This shaft takes a motor's torque to a belt pulley. Measure along the axis from the pulley's middle, x = 0.

- Pulley hub: bore 28 mm, from x = -10 to 10, with an 8 x 7 x 18 mm parallel key.
- Spacers of 28.1 mm bore fill the gaps from the hub to x = ±15.
- Two ball bearings, bore 25 mm and 12 mm wide, begin at x = ±15. Their inner rings must sit tight.
- The housing's side face is at x = 32. Beyond it a coupling grips at least 15 mm of a 14 mm h6 shaft end with a 5 x 5 x 14 mm key. The key must stay in while the axis is shipped without its motor.
- Peak torque 8 N m in both directions at 400 rpm; belt pull 1 kN across the middle.
- 300 a year, for dry indoor use.

Three fits on one axis ask for turning and then grinding of journals and stub. C45 is strong enough without hardening.

The middle is 27.98 mm and ends in shoulders at x = ±15, which set the bearings' places. The journals are 25.01 mm for a light press fit. At the foot of each shoulder a relief, 24.4 mm in diameter and 2 mm wide, lets the grinding wheel run out.

The stub ends at x = 50, 18 mm outside the housing. Its 3 mm deep keyway leaves 11 mm of section, and a round bar of that size sees 16 x 8000 / (π x 11³) = 31 MPa at peak torque. A 0.8 mm fillet eases the step up to the journal. The stub's keyway is cut 0.03 mm narrow so that it holds the key. Both keyways face the same way and are milled in one set-up. The shaft is blackened.

The part in build123d (millimetres):

```python
"""Drive shaft; the brief's x, along the axis from the pulley's middle, is z here, and +x is the keyways' side."""

import math
from build123d import *

EDGE_BREAK = 0.3
BEARING_BORE = 25
BEARING_WIDTH = 12
BEARING_X = 15  # inner face
CLIP_X = BEARING_X + BEARING_WIDTH
HUB_BORE = 28
JOURNAL, SHAFT_END, SHAFT_CHAMFER = BEARING_BORE + 0.01, CLIP_X + 1, 1  # m5
SHAFT_MIDDLE, RELIEF, RELIEF_WIDTH = HUB_BORE - 0.02, 24.4, 2
COUPLING_BORE = 14  # H7
STUB, STUB_END, STUB_FILLET = COUPLING_BORE - 0.01, 50, 0.8  # h6
HUB_KEY = (8, 7, 18)
HUB_KEY_SHAFT = 4
STUB_KEY = (5, 5, 14)
STUB_KEY_SHAFT = 3
STUB_KEY_X = 40
STUB_KEYWAY = STUB_KEY[0] - 0.03  # P9, so that the key stays in the bare stub
ON = (Align.CENTER, Align.CENTER, Align.MIN)


def circles(part, d):
    """The round edges of that diameter, from below upward."""
    return part.edges().filter_by(GeomType.CIRCLE).filter_by(lambda edge: math.isclose(2 * edge.radius, d)).sort_by(Axis.Z)


def shaft_body():
    """The shaft without its stub: pulley seat with its keyway toward +x, reliefs and journals; axis along z."""
    width, _, length = HUB_KEY
    with BuildPart() as shaft:
        with BuildSketch(Plane.XZ):
            half = [(0, SHAFT_END), (JOURNAL / 2 - SHAFT_CHAMFER, SHAFT_END), (JOURNAL / 2, SHAFT_END - SHAFT_CHAMFER),
                    (JOURNAL / 2, BEARING_X + RELIEF_WIDTH), (RELIEF / 2, BEARING_X + RELIEF_WIDTH), (RELIEF / 2, BEARING_X),
                    (SHAFT_MIDDLE / 2 - EDGE_BREAK, BEARING_X), (SHAFT_MIDDLE / 2, BEARING_X - EDGE_BREAK)]
            Polygon(*half, *[(r, -z) for r, z in reversed(half)], align=None)
        revolve(axis=Axis.Z)
        with BuildSketch(Plane.YZ.offset(HUB_BORE / 2 - HUB_KEY_SHAFT)):
            SlotOverall(length, width, rotation=90)
        extrude(amount=HUB_KEY_SHAFT, mode=Mode.SUBTRACT)
    return shaft.part


with BuildPart() as shaft:
    add(shaft_body())
    Cylinder(STUB / 2, STUB_END, align=ON)
    fillet(circles(shaft, STUB)[0], STUB_FILLET)
    chamfer(shaft.edges().sort_by(Axis.Z)[-1], SHAFT_CHAMFER)
    with BuildSketch(Plane.YZ.offset(STUB / 2 - STUB_KEY_SHAFT)):
        with Locations((0, STUB_KEY_X)):
            SlotOverall(STUB_KEY[2], STUB_KEYWAY, rotation=90)
    extrude(amount=STUB_KEY_SHAFT, mode=Mode.SUBTRACT)

result = shaft.part
```
